In a 100 mm three-jaw chuck, this ring turns on a 36 mm hub and moves all the jaws together. Heights are measured forward from the plane of three radial bevel pinions, set at 120°. The pinions have 8 teeth of module 2, with 31° flanks, from radius 24.5 to 33 mm; 30 N m on one of them is the most a user applies. The ring has a seat behind it at 8.8 mm, from radius 18.2 to 22.5 mm, and a flat face in front at 17.3 mm, inside a 71 mm cavity. The jaws' teeth reach back to 14.5 mm. They are 2.9 mm thick, 15 mm wide and 6 mm apart, with faces curved to 18 mm outside and 35 mm inside. Each jaw pushes with up to 3.3 kN and must not creep back. The chuck is greased; 1,000 are made a year.

The jaws' teeth fix the spiral: 6 mm pitch, with a rib 2.9 mm wide, which leaves 0.2 mm of play. It is an involute, so the jaws move evenly. It runs for 2¼ turns, from radius 20 to 33.5 mm, which keeps the rib's curves between the 18 and 35 mm of the jaw teeth. At 27 mm it rises only 2°, so the jaws cannot turn it back.

The rib is 3.2 mm high. If one tooth takes the whole 3.3 kN, 1.8 mm above the root, the bending stress is 3,300 × 1.8 / 21 mm³, about 285 MPa. Steel 42CrMo4 carries that, and nitriding gives it a hard surface.

The back has 33 bevel teeth, so 30 N m becomes 124. The ring is nearly a crown gear, so straight-sided gaps with rounded roots serve, milled by indexing. A flat band inside the teeth, out to radius 24.5 mm, runs on the rear seat. The blank is turned, 70 mm across.

The part in FreeCAD (millimetres):

```python
"""Scroll."""

import FreeCAD as App
import Part
from FreeCAD import Vector
from math import atan, cos, degrees, hypot, pi, radians, sin, tan

PLAY = 0.04
CAVITY_TOP = 40.8
CHUCK_HUB_D = 36
PINION_Z = 23.5
BEVEL_M, PINION_TEETH, SCROLL_TEETH, BEVEL_FLANK, BEVEL_SHIFT, BEVEL_TIP, BEVEL_BACKLASH = 2, 8, 33, 31, 0.1, 0.85, 0.15
BEVEL_CONE = BEVEL_M * hypot(PINION_TEETH, SCROLL_TEETH) / 2
SCROLL_D = 70
SCROLL_BACK = 32.4
BEVEL_IN = 24.5
SCROLL_VEE = 32
SCROLL_ROOT_R = 0.5
BEVEL_ENDS = (BEVEL_IN - 1, BEVEL_CONE + 1.5)  # from the apex: the gaps begin at the first and run on to SCROLL_D / 2 + 3, past the ring's edge; the second is not used here
SCROLL_TOP = CAVITY_TOP - PLAY
SPIRAL_PITCH, SPIRAL_R, SPIRAL_ENDS, SPIRAL_W, SPIRAL_H = 6, 22, (-120, 690), 2.9, 3.2
SPIRAL_BASE = SPIRAL_PITCH / (2 * pi)
Z_AXIS = Vector(0, 0, 1)


def polar(r, angle):
    return r * cos(radians(angle)), r * sin(radians(angle))


def turned(profile):
    """A body of revolution from its (radius, z) outline."""
    points = [Vector(r, 0, z) for r, z in profile]
    return Part.Face(Part.makePolygon(points + points[:1])).revolve(Vector(0, 0, 0), Z_AXIS, 360)


def cone_angle(teeth, mate, modules=0):
    """Half angle of the cone that lies so many modules outside a bevel gear's pitch cone."""
    return atan(teeth / mate) + atan(modules * BEVEL_M / BEVEL_CONE)


def gap_plane(teeth, mate, reach):
    """Square to a bevel gear's pitch line, so far from the apex."""
    turn = App.Rotation(Vector(0, 1, 0), degrees(cone_angle(teeth, mate)))
    return App.Placement(turn.multVec(Vector(0, 0, reach)), turn)


VEE_DEPTH = ((pi / 4 + BEVEL_SHIFT * tan(radians(BEVEL_FLANK))) * BEVEL_M + BEVEL_BACKLASH / 4) / tan(radians(SCROLL_VEE)) / BEVEL_CONE  # for each mm from the apex


def vee(reach):
    """Outline of a tooth gap with a rounded root, so far from the apex."""
    plane = gap_plane(SCROLL_TEETH, PINION_TEETH, reach)
    root, top = -VEE_DEPTH * reach, BEVEL_M * reach / BEVEL_CONE
    half = (top - root) * tan(radians(SCROLL_VEE))
    x, y = polar(SCROLL_ROOT_R / tan(radians(SCROLL_VEE)), SCROLL_VEE)
    bottom = root + SCROLL_ROOT_R / sin(radians(SCROLL_VEE)) - SCROLL_ROOT_R
    points = [(root + x, -y), (top, -half), (top, half), (root + x, y), (bottom, 0)]
    a, b, c, d, middle = [plane.multVec(Vector(px, py, 0)) for px, py in points]
    return Part.Wire([
        Part.LineSegment(a, b).toShape(),
        Part.LineSegment(b, c).toShape(),
        Part.LineSegment(c, d).toShape(),
        Part.Arc(d, middle, a).toShape(),
    ])


def spiral(angle, offset=0):
    """A point of the scroll's rib, offset from its middle line: an involute, so that the jaws move evenly."""
    return App.Rotation(Z_AXIS, angle).multVec(Vector(SPIRAL_R + offset + SPIRAL_PITCH * angle / 360, SPIRAL_BASE, 0))


def scroll_profile(top):
    """Heights count from the pinions' axis."""
    slope = 1 / tan(cone_angle(SCROLL_TEETH, PINION_TEETH, BEVEL_TIP - BEVEL_SHIFT))
    back = SCROLL_BACK - PINION_Z
    return [(CHUCK_HUB_D / 2, back), (BEVEL_IN, back), (BEVEL_IN, BEVEL_IN * slope), (SCROLL_D / 2, SCROLL_D / 2 * slope), (SCROLL_D / 2, top), (CHUCK_HUB_D / 2, top)]


floor = SCROLL_TOP - PINION_Z - SPIRAL_H
gap = Part.makeLoft([vee(reach) for reach in (BEVEL_ENDS[0], SCROLL_D / 2 + 3)], True, True)
gaps = [gap.rotated(Vector(0, 0, 0), Z_AXIS, i * 360 / SCROLL_TEETH) for i in range(SCROLL_TEETH)]
scroll = turned(scroll_profile(floor)).cut(gaps)

# out along the inner side, round the end, back along the outer side, round the start
start, end = SPIRAL_ENDS
edges = []
for side, first, last, step, way in ((-SPIRAL_W / 2, start, end, 45, 90), (SPIRAL_W / 2, end, start, -45, -90)):
    for a in range(first, last, step):
        edges.append(Part.Arc(spiral(a, side), spiral(a + step / 2, side), spiral(a + step, side)).toShape())
    tip = spiral(last) + Vector(*polar(SPIRAL_W / 2, last + way), 0)
    edges.append(Part.Arc(spiral(last, side), tip, spiral(last, -side)).toShape())
rib = Part.Face(Part.Wire(edges)).extrude(Vector(0, 0, SPIRAL_H))
scroll = scroll.fuse(rib.translated(Vector(0, 0, floor))).removeSplitter()

result = scroll
Part.show(result)
```
